This is the outer leaf of a kiosk's side door. The same piece serves left and right, turned over: two per kiosk, 400 a year.

It closes an opening 812 wide and 891 high, flush with the wall. The upright pivot line is the datum: 10 behind the wall's outer face and 13 from the opening's rear edge. Pivot screws with 6 mm shoulders and 10 mm heads pass from inside the leaf, through its top and bottom flanges, into tapped lugs above and below it.

A welded frame of 20 mm tube, 788.5 x 882, goes inside and is stitched in; it starts 6 in front of the pivot. The latch has a 22 mm barrel, 763 in front of the pivot and 31.5 below mid-height, with M4 screws 55 above and below it.

The door seal begins 10 in front of the pivot and stands up to 9 behind the pivot line. The door opens to 95°. A 150 N bump at the free edge goes mainly into the tube frame.

The tube frame takes the bump, so the leaf can be thin: 1.5 mm DC01, laser cut and folded to a shallow pan of 806 x 885 mm. That leaves 3 mm all round in the opening.

Three flanges are 21.5 mm deep, the sheet plus the 20 mm tube, so they cover the frame's edge. The fourth, at the pivot, is only 11 mm. At full depth its corner would swing on a 15 mm radius and strike the seal, whose nearest corner is 13.5 mm from the pivot. The short flange swings on 10 mm.

The folds stop 3 mm short of each corner, so they do not collide in the press brake. The pivot holes, 6.3 mm for the 6 mm shoulders, are drilled in line after folding, because fold errors would otherwise tilt the axis. The latch gets a 22.4 mm hole and two of 4.5 mm. Powder coat follows once the frame is welded in.

The part in OpenSCAD (millimetres):

```openscad
// Upper door. A shallow pan; the flange at the pivots is short, to swing clear of the seal.

$fn = 96;

DOOR_FRONT = -203;
DOOR_REAR = 603;
UPPER_DOOR_Z = [1075, 1960];
UPPER_LATCH_Z = 1486;
LATCH_INSET = 33;
DOOR_T = 1.5;
DOOR_TUBE = 20;
PIVOT_INSET = 10;
HINGE_FLANGE = 11;
DOOR_DEPTH = DOOR_T + DOOR_TUBE;
LATCH_SCREWS = 110;

// Its origin is on the pivot line at half height; +x points out, and the leaf runs along -y.
width = DOOR_REAR - DOOR_FRONT;
middle = (UPPER_DOOR_Z[0] + UPPER_DOOR_Z[1]) / 2;
half = (UPPER_DOOR_Z[1] - UPPER_DOOR_Z[0]) / 2;
front = PIVOT_INSET - width;

face = PIVOT_INSET;
back = PIVOT_INSET - DOOR_DEPTH;
rear = PIVOT_INSET;
bend = 2 * DOOR_T;  // outside radius of a fold

eps = 0.1;

function arc(centre, r, from, to, steps = 24) =
    [for (i = [0 : steps])
        let (a = from + (to - from) * i / steps)
        centre + r * [cos(a), sin(a)]];

// Section of a folded sheet: the face runs from low to high along y,
// and its flanges reach back to x = low_end and x = high_end.
module folded(low, high, low_end, high_end) {
    low_centre = [face - bend, low + bend];
    high_centre = [face - bend, high - bend];
    polygon(concat(
        [[low_end, low]],
        arc(low_centre, bend, -90, 0),
        arc(high_centre, bend, 0, 90),
        [[high_end, high], [high_end, high - DOOR_T]],
        arc(high_centre, bend - DOOR_T, 90, 0),
        arc(low_centre, bend - DOOR_T, 0, -90),
        [[low_end, low + DOOR_T]]
    ));
}

// Through a sheet that lies between z = -DOOR_T and z = 0.
module hole(d) {
    translate([0, 0, -DOOR_T - eps])
        cylinder(d = d, h = DOOR_T + 2 * eps);
}

module door_pivots() {
    for (side = [0, 1])
        mirror([0, 0, side])
            translate([0, 0, half])
                hole(6.3);
}

// On the door's outer face; z points out and x down.
module latch_frame() {
    translate([PIVOT_INSET, front + LATCH_INSET, UPPER_LATCH_Z - middle])
        rotate([0, 90, 0])
            children();
}

module pan() {
    difference() {
        union() {
            translate([0, 0, -(half - bend)])
                linear_extrude(height = 2 * (half - bend))
                    folded(front, rear, back, face - HINGE_FLANGE);
            translate([0, rear - bend, 0])
                rotate([90, 0, 0])
                    linear_extrude(height = width - 2 * bend)
                        folded(-half, half, back, back);
        }
        door_pivots();
        latch_frame() {
            hole(22.4);
            for (x = [-LATCH_SCREWS / 2, LATCH_SCREWS / 2])
                translate([x, 0, 0])
                    hole(4.5);
        }
    }
}

pan();
```
